Fixed upright in a base, this spindle carries the turning part of a camera head that may stand or hang, and lets cable plugs of 10 × 4.2 mm pass through it. With zero at the base's top face, the base has a 20 mm bore down to -10.5 with a 4 × 8 mm key, and a 1.5 mm washer and an M20×1 nut 6 mm thick below; above sit a 20 × 32 × 7 bearing from 21 to 28 (inner ring 23.8 mm across), a 20 mm bore slip clutch with a 4 × 8 key centred at 34.8, a washer tongue at 39 to 41 and an M20×1 nut from 42.7 to 48.7, and a 17 × 30 × 7 bearing from 56 to 63 under a 0.8 mm wave washer and a 1 mm circlip. It bears 12.6 N m of tipping moment and, when hung, 140 N of pull; 3,000 a year, indoors.

Everything here is round and on one axis, so the spindle is turned from free-cutting steel bar; only the keyways are milled.

A 25 mm collar, 21 mm long, does two jobs. Its lower face is drawn against the base, and its upper end carries the first bearing. That end is cut down to 23 mm, so it touches the inner ring and not the shield.

The plugs measure 10.8 mm across their diagonal. A 13 mm bore passes them and leaves room for a cable bush. The keyways then leave 1.5 mm of wall. At the base keyway the section modulus is about 560 mm³, so 12.6 N m gives 23 MPa.

Above the clutch thread the shaft steps down to 17 mm, so the 20 mm parts slide on freely. The clutch keyway runs on through the thread to let the washer's tongue pass. When the head hangs, the circlip groove holds it: 140 N on 21 mm² is 7 MPa.

The part in CadQuery (millimetres):

```python
"""Pan spindle. z = 0 lies 31.5 above the base's top face, and Z points up. The hub named below is the base."""

import cadquery as cq

BOSS_TOP = 39
WALL = 3.5  # under each bearing seat
SEAT_Z = 70.5
# 6804 and 6903: outer rings pressed in, inner rings pushed on
MAIN_BORE, MAIN_WIDTH = 20, 7
SECOND_BORE, SECOND_WIDTH = 17, 7
SPAN = 35
SHAFT_D = MAIN_BORE
SHAFT_BORE = 13
SHAFT_COLLAR = 25
NOSE_D = 23
GROOVE_D, GROOVE_W, CIRCLIP_T = 16.2, 1.1, 1  # DIN 471
NUT_T = 6
LOCK_WASHER = (21, 30, 1.5)  # conical; it keeps the hub pressed on the collar, at about 55 MPa, when the faces bed in
WHEEL_Z = 2.5
WHEEL_W = 5
CLUTCH_WASHER_T = 1.9
DISC_H = 1.8
KEY_W, KEY_L, KEY_Z = 4, 8, 3.3
SEAT_L, PLAY = 10.5, 0.02
WAVE_T = 0.8
NEAR = -WALL - MAIN_WIDTH  # foot of the main bearing
FAR = NEAR + SPAN  # foot of the second bearing
CUP_TOP = FAR + SECOND_WIDTH
SHAFT_END = CUP_TOP + 4.5
WHEEL_TOP = WHEEL_Z + WHEEL_W
DISC_Z = WHEEL_TOP + CLUTCH_WASHER_T
CLUTCH_NUT_Z = DISC_Z + DISC_H
NECK_Z = CLUTCH_NUT_Z + NUT_T + 0.8  # the clutch thread ends, and the shaft steps down to the second bearing

collar_l = SEAT_Z + NEAR - BOSS_TOP
seat = NEAR - collar_l - SEAT_L  # the face that the lock washer bears on
nut = seat - LOCK_WASHER[2]
start = nut - NUT_T - 0.5


def lathe(profile):
    """Revolves a list of (diameter, z) about Z."""
    points = [(d / 2, z) for d, z in profile]
    return cq.Workplane("XZ").polyline(points).close().revolve(360, (0, 0, 0), (0, 1, 0))


def shaft_profile():
    """Outside: thread and hub seat, collar, seat of main bearing and clutch, clutch thread, and the neck for the second bearing."""
    slide, neck, collar = SHAFT_D - PLAY, SECOND_BORE - PLAY, NEAR - collar_l
    return [(slide - 1.4, start), (slide, start + 0.7), (slide, collar), (SHAFT_COLLAR - 0.6, collar), (SHAFT_COLLAR, collar + 0.3), (SHAFT_COLLAR, NEAR - 1.5), (NOSE_D, NEAR - 0.5),
            (NOSE_D, NEAR), (slide, NEAR), (slide, NECK_Z - 0.7), (slide - 1.4, NECK_Z), (neck, NECK_Z), (neck, SHAFT_END - 0.5), (neck - 1, SHAFT_END)]


GROOVE_Z = CUP_TOP + WAVE_T + CIRCLIP_T - GROOVE_W


def shaft_keyways():
    """From and to. The clutch's runs on through the thread, for the washer's tongue."""
    clutch, hub = KEY_Z, seat + SEAT_L / 2
    return ((clutch - KEY_L / 2, NECK_Z + KEY_W / 2), (hub - KEY_L / 2, hub + KEY_L / 2))


shaft = lathe([(SHAFT_BORE, start + 0.5), (SHAFT_BORE + 1, start), *shaft_profile(), (SHAFT_BORE + 1, SHAFT_END), (SHAFT_BORE, SHAFT_END - 0.5)])
shaft = shaft.cut(lathe([(GROOVE_D, GROOVE_Z), (SHAFT_D, GROOVE_Z), (SHAFT_D, GROOVE_Z + GROOVE_W), (GROOVE_D, GROOVE_Z + GROOVE_W)]))

for low, high in shaft_keyways():
    keyway = (
        cq.Workplane("YZ")
        .workplane(offset=SHAFT_D / 2 - KEY_W / 2)
        .center(0, (low + high) / 2)
        .slot2D(high - low, KEY_W, 90)
        .extrude(KEY_W)
    )
    shaft = shaft.cut(keyway)

result = shaft
```
